A lithium pack, 100 x 195 x 72 mm and 2.45 kg, must stay put in a robot base that is driven off kerbs, yet lift out upward by hand without tools. Its holder sits on the chassis floor, over four M4 studs at ±32 mm across and ±107 along from the centre. Boards and wiring begin 57 mm to each side, and cross members 118 mm to front and rear. Webbing straps 25 mm wide are at hand to go over the pack. Allow for 5 g in any direction, about 120 N. The yearly need is 300.

At 300 a year a folded sheet does the job: 5052, 2 mm thick, laser-cut, with two sides and two end stops bent up from one blank.

The sides stand 34 mm high and 104 apart inside, 2 mm clear of the pack on each side. Outside they measure 108, which leaves 3 mm to the boards. Each has two slots, 28 x 4 mm, for straps that hold the pack down and open by hand.

The end stops are 28 mm wide and 18 high, 0.5 mm from the pack. If the whole 120 N came on a stop's upper edge, it would bend at 120 × 16 / 18.7 mm³ = 103 MPa, against a yield of 193.

Slits beside each stop let it fold up while the base runs on past it. The base thus reaches the studs beyond the pack's ends, where the nuts can be reached from above.

CAD program (OpenSCAD, mm):

```openscad
// Battery tray.

$fn = 96;

TRAY_T = 2;
TRAY_X = 54;
TRAY_Y = 114;
TRAY_H = 34;
TRAY_SIDE_L = 170;
TRAY_STOP_Y = 98;
TRAY_STOP_W = 28;
TRAY_STOP_H = 18;
TRAY_SLIT = 3;
TRAY_TAB_X = 46;
TRAY_STUD_X = 32;
TRAY_STUD_Y = 107;
STRAP_Y = 50;
STRAP_SLOT = [28, 4];
STRAP_SLOT_Z = 22;
CLEAR_4 = 4.5;  // clearance hole
SIDES = [-1, 1];

eps = 0.01;
root = TRAY_STOP_Y - TRAY_T;

// A place and its mirror images.
module four(x, y) {
    for (sx = SIDES, sy = SIDES)
        translate([sx * x, sy * y]) children();
}

module rounded_rectangle(size, r) {
    offset(r = r) square([size[0] - 2 * r, size[1] - 2 * r], center = true);
}

// A section standing on y = 0, x to either side, with its lower corners rounded.
module trough(x, h, r) {
    hull() {
        for (s = SIDES)
            translate([s * (x - r), r]) circle(r);
        translate([-x, h - 1]) square([2 * x, 1]);
    }
}

// The section of a sheet, t thick, bent up at both ends; r is the inside radius of the bends.
module strip(x, h, t, r) {
    difference() {
        trough(x, h, r + t);
        translate([0, t]) trough(x - t, h - t + eps, r);
    }
}

difference() {
    union() {
        linear_extrude(TRAY_T)
            difference() {
                rounded_rectangle([2 * TRAY_TAB_X, 2 * TRAY_Y], 4);
                for (s = SIDES)
                    translate([0, s * (root - 1 + 15)])
                        square([TRAY_STOP_W + 2 * TRAY_SLIT, 30], center = true);
            }
        rotate([90, 0, 0])
            linear_extrude(TRAY_SIDE_L, center = true)
                strip(TRAY_X, TRAY_H, TRAY_T, TRAY_T);
        rotate([90, 0, 90])
            linear_extrude(TRAY_STOP_W, center = true)
                strip(TRAY_STOP_Y + TRAY_T, TRAY_STOP_H, TRAY_T, TRAY_T);
    }
    rotate([90, 0, 90])
        linear_extrude(2 * (TRAY_X + eps), center = true)
            for (s = SIDES)
                translate([s * STRAP_Y, STRAP_SLOT_Z])
                    rounded_rectangle(STRAP_SLOT, 1.2);
    four(TRAY_STUD_X, TRAY_STUD_Y)
        translate([0, 0, -eps]) cylinder(h = TRAY_T + 2 * eps, d = CLEAR_4);
}
```
